The stator of a two-phase stepping motor is a stack 56 mm long, and this is its repeated layer. With 20,000 motors a year and 111 layers in each, we need 2.22 million; a flat end layer closes the stack.

All sizes are from the motor's axis. Inside turns a rotor 51.8 mm across with 50 teeth, and the air gap is to be 0.1 mm. One step is 1.8 degrees, a quarter of a tooth. Outside, the stack is pressed into a steel shell of 83 mm bore and 1.25 wall, which also carries flux. Four M4 screws pass on a 75 mm circle, on the diagonals, and a 3 mm dowel at the bottom of the same circle. Coils are wound in place by a needle that needs a 2.8 mm way in. At top speed the flux alternates at 1,250 Hz.

At 1,250 Hz a solid stator would heat up with eddy currents, so the layer is 0.5 mm M400-50A sheet, and millions a year make stamping the natural process.

Eight poles carry six teeth each at the rotor's 7.2 degree pitch. The poles stand 45 degrees apart, 6.25 pitches, so each is a quarter tooth from its neighbour: one step. The gaps between teeth are 1.85 mm wide and 1.1 deep, which leaves teeth about 1.4 wide. Six of them need about 8.4 mm of iron, and the pole neck has 9.5.

The bore is 52 mm. The outside is 83.07, for a 0.07 press fit. Screw holes of 4.3 and the 3.2 index hole lie behind poles, away from the thin yoke behind the slots. Openings of 2.8 let the needle in. Four half-sheared pegs, 2 mm across and 0.25 high, press into the next sheet and hold the stack together.

The model, in CadQuery:

```python
"""Stator sheet."""

import math
import cadquery as cq

SHELL_BORE = 83
TIE_CIRCLE = 75
TIE_HOLE = 4.3
TIE_ANGLES = (45, 135, 225, 315)
DOWEL_ANGLE = 270
INDEX_HOLE = 3.2
SHEET = 0.5
STATOR_D = SHELL_BORE + 0.07  # pressed in
STATOR_BORE = 52
POLES, POLE_TEETH, POLE_NECK = 8, 6, 9.5
POLE_PITCH = 360 / POLES
SHOE_BACK, YOKE_FLAT, YOKE_ARC, SLOT_OPENING, SLOT_CORNER = 28.9, 35.8, 37.8, 2.8, 0.5  # each shoe's wing is nearly as thick as the two teeth it feeds
PEG_D, PEG_HEIGHT, PEG_GRIP = 2, 0.25, 0.02  # half-sheared pegs interlock the sheets
STATOR_PEGS, STATOR_PEG_RADIUS = 4, 32
TEETH, GAP_WIDTH, GAP_DEPTH = 50, 1.85, 1.1
TOOTH_PITCH = 360 / TEETH


def polar(radius, angle):
    return radius * math.cos(math.radians(angle)), radius * math.sin(math.radians(angle))


TIE_PLACES = [polar(TIE_CIRCLE / 2, angle) for angle in TIE_ANGLES]
DOWEL_PLACE = polar(TIE_CIRCLE / 2, DOWEL_ANGLE)


def pole_polygon(flat):
    """Corners of the polygon with a flat square to each pole."""
    corner = flat / math.cos(math.radians(POLE_PITCH / 2))
    return [polar(corner, (pole + 0.5) * POLE_PITCH) for pole in range(POLES)]


def slot_ring():
    """The eight winding slots."""
    necks = (
        cq.Workplane("XY")
        .polarArray(STATOR_BORE / 2, 0, 360, POLES)
        .rect(STATOR_BORE / 2, POLE_NECK, centered=(False, True))
        .extrude(SHEET)
    )
    return (
        cq.Workplane("XY")
        .polyline(pole_polygon(YOKE_FLAT))
        .close()
        .polyline(pole_polygon(SHOE_BACK))
        .close()
        .extrude(SHEET)
        .intersect(cq.Workplane("XY").circle(YOKE_ARC).extrude(SHEET))
        .cut(necks)
        .edges("|Z")
        .fillet(SLOT_CORNER)
    )


def slot_openings(width):
    """The gaps between the pole shoes, through which the winding needle passes."""
    return (
        cq.Workplane("XY")
        .polarArray(STATOR_BORE / 2 - 1, POLE_PITCH / 2, 360, POLES)
        .rect(YOKE_FLAT - STATOR_BORE / 2 - 1, width, centered=(False, True))
        .extrude(SHEET)
    )


STATOR_GAP_ANGLES = [pole * POLE_PITCH + (gap - (POLE_TEETH - 2) / 2) * TOOTH_PITCH for pole in range(POLES) for gap in range(POLE_TEETH - 1)]
STATOR_PEG_PLACES = [polar(STATOR_PEG_RADIUS, k * 360 / STATOR_PEGS) for k in range(STATOR_PEGS)]


def tooth_gaps(radius, angles):
    places = [cq.Location(cq.Vector(*polar(radius, angle)), cq.Vector(0, 0, 1), angle) for angle in angles]
    return cq.Workplane("XY").pushPoints(places).slot2D(2 * GAP_DEPTH, GAP_WIDTH).extrude(SHEET)


pegs = (
    cq.Workplane("XY", origin=(0, 0, SHEET))
    .pushPoints(STATOR_PEG_PLACES)
    .circle((PEG_D + PEG_GRIP) / 2)
    .extrude(PEG_HEIGHT)
)

sheet = (
    cq.Workplane("XY")
    .circle(STATOR_D / 2)
    .circle(STATOR_BORE / 2)
    .extrude(SHEET)
    .cut(slot_ring())
    .cut(slot_openings(SLOT_OPENING))
    .cut(tooth_gaps(STATOR_BORE / 2, STATOR_GAP_ANGLES))
    .cut(cq.Workplane("XY").pushPoints(TIE_PLACES).circle(TIE_HOLE / 2).extrude(SHEET))
    .cut(cq.Workplane("XY").pushPoints([DOWEL_PLACE]).circle(INDEX_HOLE / 2).extrude(SHEET))
    .cut(cq.Workplane("XY").pushPoints(STATOR_PEG_PLACES).circle(PEG_D / 2).extrude(PEG_HEIGHT))
    .union(pegs)
)

result = sheet
```
